An operator works one loader from this small front panel; there are four on each machine, 80 a year. It screws to a steel face with M4 threads at ±67 mm across and ±65 mm up from the panel's centre, over a window 121 wide and 116 high. It carries three lit keys (bodies 18 × 12, frames 21 × 15 mm), a lit alarm key (20 × 20, frame 23 × 23), all of which clip into 3 mm material, and a buzzer with an M28 × 1 thread and a 35 mm flange. Neighbouring panels are centred at least 195 mm apart in height. It is wiped with alcohol and worked with gloved fingers.

The clips call for 3 mm material, and at that thickness a flat plate is stiff enough without folds. I choose 6061 aluminium, laser cut, tapped and enamelled black so that the lit keys stand out.

At 151 × 146 mm the plate covers the window and the screw rows, and leaves at least 49 mm to the next panel. The centres of the four 4.5 mm holes lie 8 mm or more from the edges.

The three working keys stand in one row, 23 mm below the middle, at 34 mm pitch. Their frames are then 13 mm apart, enough for a gloved finger. The alarm key sits above the right-hand key, 47 mm higher, so it isn't pressed by mistake.

The buzzer fills the upper left. It screws straight into the plate, with three turns of its 1 mm thread, so no nut has to be reached from behind.

CAD program (OpenSCAD, mm):

```openscad
// Keypad.

$fn = 96;

PLATE = 3;
CLEAR_4 = 4.5;
KEYPAD_W = 151;
KEYPAD_H = 146;
KEYPAD_R = 2;
KEYPAD_SCREW = [67, 65];
KEY_SPOTS = [[-31, -23], [3, -23], [37, -23]];
KEY_CUT = [18, 12];
ALARM_SPOT = [37, 24];
ALARM_CUT = [20, 20];
SOUNDER_SPOT = [-28, 24];
SOUNDER_D = 28;

module keypad() {
    translate([0, 0, -PLATE])
        linear_extrude(PLATE)
            difference() {
                offset(r = KEYPAD_R)
                    square([KEYPAD_W - 2 * KEYPAD_R, KEYPAD_H - 2 * KEYPAD_R], center = true);

                for (x = [-1, 1], y = [-1, 1])
                    translate([x * KEYPAD_SCREW[0], y * KEYPAD_SCREW[1]])
                        circle(d = CLEAR_4);

                translate(SOUNDER_SPOT)
                    circle(d = SOUNDER_D);

                for (spot = KEY_SPOTS)
                    translate(spot)
                        square(KEY_CUT, center = true);

                translate(ALARM_SPOT)
                    square(ALARM_CUT, center = true);
            }
}

keypad();
```
